- Closes the left side of a warehouse vehicle's body and stiffens its frame. It is seen, and painted.
- Datum: x from the vehicle's middle, heights from the floor.
- Frame behind it: floor plate, underside at 25; side rail, top at 332, where the deck lies; bulkheads at x = ±330 to ±336; platform ears to x = ±398.
- Separate end cowls begin at x = ±400.5.
- Drive wheel: 250 mm across, axle at x = -197, height 125. It moves up to 3.6 mm up or down and 2.9 mm fore or aft, and is fitted and removed from the side.
- The frame puts about 0.8 kN of shear into this side near the wheel.
- 200 a year, in a dry warehouse.

This skin is welded to the frame all round, so thin sheet is enough: 2 mm DC01, laser-cut flat, 800 × 307 mm. DC01 has a smooth surface for paint.

The only opening is the wheel arch, which must let a 250 mm wheel pass sideways. It has a 133 mm radius and straight sides down to the lower edge. Its centre is at a height of 130 mm, 5 mm above the axle, because the wheel needs more room above than beside it. At rest the gap is 8 mm at the sides and 13 mm at the top. At the ends of the wheel's travel about 5 and 9 mm remain.

Above the arch a strip 69 mm high is left. If it alone took the 0.8 kN, the shear stress would be 800/(69 × 2) = 6 MPa.

The part in build123d (millimetres):

```python
"""Left skin, drawn flat: x from the vehicle's middle, y up from the floor, z inward from the outer face."""

from build123d import *

BODY_X = 400
SKIRT, DECK_Z = 25, 335  # the skin's lower edge and the deck's top, above the floor
SKIN = 2
DECK_T = 3
FRAME_TOP = DECK_Z - DECK_T
AXLE_X = -197
ARCH_R, ARCH_Z = 133, 130

with BuildPart() as skin:
    with BuildSketch():
        with Locations((0, (SKIRT + FRAME_TOP) / 2)):
            Rectangle(2 * BODY_X, FRAME_TOP - SKIRT)
        with Locations((AXLE_X, 0)):
            SlotCenterToCenter(2 * ARCH_Z, 2 * ARCH_R, rotation=90, mode=Mode.SUBTRACT)
    extrude(amount=SKIN)

result = skin.part
```
